Each length of a pool cleaner's suction hose ends in a spigot that plugs into the next length. The last one fits the skimmer. 600,000 are needed a year.

- The spigot follows the usual 38 mm taper: 38 mm at its root, 2.5 degrees a side, 41 mm long.
- The mating sockets narrow from 37.2 mm near the mouth to 34.3 mm at 34 mm depth. They wedge on the taper, and must be free to go up to 7 mm further.
- The hose is spiral-wound polyethylene with a bore of 38 mm, 43 mm over its ribs, at a pitch of 5 mm. The joint to it is permanent and airtight.
- Leaves and grit pass without catching on a step.
- It sees pool water, sun, and a suction of up to 0.8 bar.

The outside of the spigot is given, so my choices are the wall, the bore and the grip on the hose. I mould the cuff in LDPE directly onto the hose end, where it fuses with the polyethylene and fills the grooves of three ribs. That saves glue and a second operation on a large number of pieces.

The bore narrows from 37 mm at the hose to 34 mm at the root, then gently to 31.6 mm at the tip. This leaves 2 mm of wall at the root and about 1.4 mm near the tip, and the only step that dirt meets on its way out of the hose is 0.5 mm high. A small lead-in at the tip helps it find the socket.

The collar over the hose is 47 mm across and 17 mm long. Its shoulder lies at the taper's root, 7 mm clear of a socket that has just gripped. A sleeve in the mould forms the whole taper, so no parting line crosses the sealing face.

The model, in CadQuery:

```python
"""Male cuff. Shoulder at z = 0, spigot toward +z."""

import math
import cadquery as cq

draft = 1
hose_r, hose_bore_r = 21.5, 19
rib_pitch, rib_flank = 5, 13
spigot_r, spigot_length, spigot_in, spigot_taper = 19, 41, 34, 2.5
cuff_r = 23.5
male_length = 17
ribs_end = 2


def lean_in(depth, angle=draft):
    return depth * math.tan(math.radians(angle))


def taper_r(z):
    """The 38 mm taper of sectional cleaner hose, so far beyond the female cuff's mouth."""
    return spigot_r - lean_in(z + spigot_length - spigot_in, spigot_taper)


def spigot(root_s):
    """A taper spigot with its lead-in."""
    tip_s = root_s + spigot_length
    return [(spigot_r, root_s), (taper_r(spigot_in - 0.6), tip_s - 0.6), (taper_r(spigot_in) - 0.4, tip_s)]


def hose_end(end_z, way, ribs):
    """The last ribs of a length of hose, lying straight: from its cut end at that height, up (1) or down (-1)."""
    root_r, halves = hose_r - lean_in(rib_pitch / 2, rib_flank), range(2 * ribs + 1)
    outside = [(hose_r if k % 2 else root_r, end_z + way * k * rib_pitch / 2) for k in halves]
    points = [(hose_bore_r, end_z), *outside, (hose_bore_r, outside[-1][1])]
    return cq.Workplane("XZ").polyline(points).close().revolve(360, (0, 0, 0), (0, 1, 0))


in_wall = hose_bore_r + 1
bore = [(taper_r(spigot_in) - 1.4, spigot_length), (spigot_r - 2, 0), (hose_bore_r - 0.5, -ribs_end), (in_wall, -ribs_end), (in_wall, 0.1 - male_length)]
cuff = (
    cq.Workplane("XZ")
    .polyline([(cuff_r - 0.2, 0.2 - male_length), (cuff_r, 0), *spigot(0), *bore])
    .close()
    .revolve(360, (0, 0, 0), (0, 1, 0))
    # the rim at the hose end, then the shoulder
    .edges(cq.selectors.RadiusNthSelector(-2))
    .fillet(1)
    .edges(cq.selectors.RadiusNthSelector(-1))
    .fillet(0.8)
    .cut(hose_end(-ribs_end, -1, 5))
)

result = cuff
```
